- Closes the front of a servo motor, carries the rotor's locating bearing and keeps gear grease out of the winding.
- Stations run rearward from the motor housing's front face.
- Housing: aluminium, 57.8 mm outside, bored 52.4 H7.
- Gearbox adapter ahead of that face: a 55 mm recess, 2 mm deep, to be centred on the bearing.
- Bearing: 12 x 24 x 6, from 6.5 to 12.5 mm, fixed both ways.
- Shaft seal: 12 x 22 x 4, from 1 to 5 mm.
- A spring pushes the rotor forward with 36 N, and the shield must not creep out.
- A gear carrier, 40 mm across, turns as far back as 0.45 mm.
- Potted coil heads start at 8.5 mm and leave a 30.2 mm hole; magnets start at 16 mm.
- About 115 °C; 3,000 a year.

The bearing has to sit inside the coil heads to save length. The shield is therefore a thin disc with a long hub, 29 mm across, which clears the resin by 0.6 mm all round and ends 0.4 mm short of the magnets.

It is turned from 6061-T6, so it grows with the aluminium housing and keeps its grip when hot. The seat of 52.47 h7 is 0.01 to 0.07 mm tight. Even at 0.01 mm the fit holds some 80 N against the spring's 36. Seat and bearing bore are cut in one chucking, so the rotor runs true.

In front, a 54.96 mm collar stops on the housing's face and centres the adapter. It is 1.8 mm high, so it stays off the recess's floor. A 42 mm recess gives the carrier room. Behind it follow the seal's seat, a 20 mm stop for the bearing, and a groove for a retaining ring.

CAD program (CadQuery, mm):

```python
"""Front shield. Z runs rearward, and the motor housing's front face is at z = 55."""

import cadquery as cq

EDGE = 0.3  # edge break
LEAD = 0.5  # lead-in of seats and spigots
SLIP = 0.04
ROTOR_BEARING = (12, 24, 6)  # 6901
ROTOR_BORE_RING = (25.2, 1.2, 2.6, 4.4, 2)  # DIN 472 24
GROOVE_PLAY = 0.1
ADAPTER_REAR = 55
ADAPTER_TEETH_REAR = 53
COLLAR_D = 55
HOUSING_BORE = 52.4
FRONT_BEARING_AT = 61.5
FRONT_BEARING_END = FRONT_BEARING_AT + ROTOR_BEARING[2]
SHIELD_FRONT = ADAPTER_TEETH_REAR + 0.2  # the collar stays off the floor of the adapter's recess
SHIELD_RECESS_D, SHIELD_DISC_REAR, SHIELD_HUB_D, SHIELD_REAR, SHIELD_GRIP = 42, 60, 29, 70.6, 0.07  # its seat is h7, in an H7 bore
SEAL_D, SEAL_W, SEAL_AT, SEAL_STOP_D = 22, 4, 56, 20  # 12 x 22 x 4


def contour(start, steps, bore=False):
    """(radius, station) points of a turned face. A step is (diameter, its end, front chamfer, rear chamfer)."""
    points, way = [], 1 if bore else -1
    for d, end, front, rear in steps:
        points += [(d / 2 + way * front, start), (d / 2, start + front)] if front else [(d / 2, start)]
        points += [(d / 2, end - rear), (d / 2 + way * rear, end)] if rear else [(d / 2, end)]
        start = end
    return points


SHIELD_OUTSIDE = contour(SHIELD_FRONT, [(COLLAR_D - SLIP, ADAPTER_REAR, EDGE, 0), (HOUSING_BORE + SHIELD_GRIP, SHIELD_DISC_REAR, 0, LEAD), (SHIELD_HUB_D, SHIELD_REAR, 0, EDGE)])
SHIELD_INSIDE = contour(SHIELD_FRONT, [(SHIELD_RECESS_D, SEAL_AT, EDGE, 0), (SEAL_D, SEAL_AT + SEAL_W, LEAD, 0), (SEAL_STOP_D, FRONT_BEARING_AT, 0, 0), (ROTOR_BEARING[1], SHIELD_REAR, 0, EDGE)], bore=True)

groove = (
    cq.Workplane("XY", origin=(0, 0, FRONT_BEARING_END))
    .circle(ROTOR_BORE_RING[0] / 2)
    .extrude(ROTOR_BORE_RING[1] + GROOVE_PLAY)
)

result = (
    cq.Workplane("XZ")
    .polyline(SHIELD_OUTSIDE + SHIELD_INSIDE[::-1])
    .close()
    .revolve(360, (0, 0, 0), (0, 1, 0))
    .cut(groove)
)
```
